To charge, a robot drives up to a dock whose sprung contact presses on a plate in its front skirt and passes 25 A. From the contact's centre, the 3 mm plastic skirt has a window of 31 x 23 mm with corners of 3.5 mm radius, long side level, and countersunk holes 29 mm to each side for M4 x 10 screws from outside; behind, an insulator with a 6 mm long M4 stud takes the push at the centre, and the cable ends in an M4 ring 20 mm to one side. The dock must touch metal before plastic, a second contact sits 50 mm above or below, and 2,000 are needed a year.

Copper carries the current and nickel plating keeps the contact face from tarnishing. At 2,000 a year I saw blanks from bar and mill them.

The piece is a bar of 72 x 25 mm with a boss of 30 x 22 mm on its front. The boss fills the skirt's window with 0.5 mm all round and stands 4 mm high. That is 1 mm proud of the 3 mm skin, so the dock meets metal first. With 25 mm of height and a 50 mm pitch, 25 mm of air separates the two pads.

Thickness follows from the threads, not the current: 25 A through 25 x 9 mm is only 0.11 A/mm². The skirt's screws reach 7 mm into the bar, so I make it 9 mm.

Two M4 threads at ±29 mm take those screws, and one at 20 mm takes the cable. The insulator's thread is blind and 7.5 mm deep; the tip of its drilled hole stops 3 mm short of the contact face, which stays whole.

CAD program (CadQuery, mm):

```python
"""Charging pad."""

import cadquery as cq

SKIN = 3
PAD = (30, 22)
PAD_SCREWS = 58
PAD_PROUD = 1
PAD_T = 9
PAD_TERMINAL_X = 20

base = (
    cq.Workplane("XY", origin=(0, 0, -PAD_T))
    .box(PAD_SCREWS + 14, 25, PAD_T, centered=(True, True, False))
    .pushPoints([(-PAD_SCREWS / 2, 0), (PAD_SCREWS / 2, 0), (PAD_TERMINAL_X, 0)])
    .circle(4 / 2)
    .cutThruAll()
)

raised = (
    cq.Workplane("XY")
    .box(*PAD, SKIN + PAD_PROUD, centered=(True, True, False))
    .edges("|Z")
    .fillet(3)
)

# M4 for the insulator
bore = (
    cq.Workplane("XZ")
    .polyline([(0, -PAD_T), (2, -PAD_T), (2, -1.5), (1.65, -1.5), (1.65, 0), (0, 1)])
    .close()
    .revolve(360, (0, 0, 0), (0, 1, 0))
)

pad = base.union(raised).cut(bore)

result = pad
```
